Please design the upper deck of a 9-inch camera quadcopter. The battery, 850 g, is strapped on top and presses down with 55 N at full thrust.

It rests on eight M3 pillars. With x from the centre line and y rearward they stand at (±17.3, -118.7), (±26.3, -47), (±24, 14.7) and (±15.3, 74.5).

The camera pivots at y = -107, 12.5 mm below this deck's underside. It is 19 mm wide, and its capped lens reaches 12 mm forward with a radius of 7.25 mm. It tilts up to 40 degrees and must see past the deck.

The front propellers turn at deck height: radius 114.3 mm about (±156.5, -119). Keep 8 mm clear of them. Customers also want spare holes near the nose for an action camera's mount. We build 2,000 a year.

The battery's centre, at y = 0, lies between the four middle pillars, so its 55 N reaches the rear two as about 21 N each and the front two as about 7 N each. A 2 mm plate is enough for that. It is routed from phenolic laminate.

The nose is a fork. At 40 degrees the lens cap rises 12 sin 40° + 7.25 cos 40° = 13.3 mm above the pivot, more than the 12.5 mm available. A notch of 14.7 mm radius, cut back to y = -87, clears it and opens the view ahead, though a very wide lens may still see the fork's tips.

Five 4.5 mm spare holes surround the notch. The widest lugs make the plate 67 mm across. The forward pair comes nearest the propellers, with 13.6 mm left.

Under the battery the plate narrows to 38 mm. Three square windows set on their corners save weight there, with about 10 mm of plate on each side. Smaller windows lie ahead and behind.

CAD program (CadQuery, mm):

```python
"""Top plate."""

import math
import cadquery as cq

TOP_T = 2
M3_CLEAR = 3.2
NOSE_POST, FRONT_POST, REAR_POST, TAIL_POST = (17.3, -118.7), (26.3, -47), (24, 14.7), (15.3, 74.5)
STACK_Y = -15.5
WIDE_LUG, FORK_LUG, SPARE_D = (28.5, -76.7), (24.8, -102.5), 4.5  # spare holes for an action camera's mount
TOP_LUG_R = 4


def belt(*circles):
    """A closed wire of arcs and their common tangents: (x, y, radius) anticlockwise, the radius negative where the edge is hollow."""
    runs = []
    for (x0, y0, r0), (x1, y1, r1) in zip(circles, circles[1:] + circles[:1]):
        heading = math.atan2(y1 - y0, x1 - x0) + math.asin((r0 - r1) / math.hypot(x1 - x0, y1 - y0))
        out_x, out_y = math.sin(heading), -math.cos(heading)
        runs.append(((x0 + out_x * r0, y0 + out_y * r0), (x1 + out_x * r1, y1 + out_y * r1)))
    wire = cq.Workplane("XY").moveTo(*runs[0][0])
    for (_, end), (onward, _) in zip(runs, runs[1:] + runs[:1]):
        wire = wire.lineTo(*end).tangentArcPoint(onward, relative=False)
    return wire.close()


def mirrored(*half):
    """The outline whose right half, from nose to tail, is given."""
    return belt(*half, *[(-x, y, r) for x, y, r in reversed(half) if x])


def both_sides(*points):
    return [(side * x, y) for x, y in points for side in (-1, 1)]


r = 1.2  # corners of the windows
outline = mirrored((0, -102, -14.7), (17, -105, -2.3), (*NOSE_POST, TOP_LUG_R), (*FORK_LUG, 4.8), (27.2, -89.3, -6.5), (*WIDE_LUG, 5),
                   (24.3, -66, -5.3), (20.3, -52.4, -1.3), (*FRONT_POST, TOP_LUG_R), (23, -38, -4), (24, 5, -5), (*REAR_POST, TOP_LUG_R),
                   (21.7, 26, -6.7), (25, 55, -10), (13.3, 66.5, 6), (*TAIL_POST, TOP_LUG_R), (0, 73.2, -10.5))
windows = [belt((10.7, -70, r), (13.1, -70, r), (13.1, -55.3, r), (10.7, -58.5, r)),
           belt((9, -82, 2.5), (11, -83.3, 2), (14.4, -83.7, r), (11.3, -79.3, 1.6)),
           belt((5.8, 44.7, 1.5), (9.4, 48, r), (9.4, 53.8, r), (3.8, 48, r))]
nose_window = mirrored((3, -72.8, r), (3, -65.7, r), (0, -65, -r))

# lightening under the battery
lightening = (
    cq.Workplane("XY", origin=(0, STACK_Y, 0))
    .rarray(1, 24, 1, 3)
    .polygon(4, 14 * math.sqrt(2))
    .extrude(TOP_T)
    .edges("|Z")
    .fillet(2.5)
)

piece = outline.extrude(TOP_T).cut(nose_window.extrude(TOP_T)).cut(lightening)
for window in windows:
    opening = window.extrude(TOP_T)
    piece = piece.cut(opening).cut(opening.mirror("YZ"))

result = (
    piece.faces(">Z")
    .workplane(origin=(0, 0, TOP_T))
    .pushPoints(both_sides(NOSE_POST, FRONT_POST, REAR_POST, TAIL_POST))
    .hole(M3_CLEAR)
    .pushPoints([*both_sides(WIDE_LUG, FORK_LUG), (0, -80.5)])
    .hole(SPARE_D)
)
```
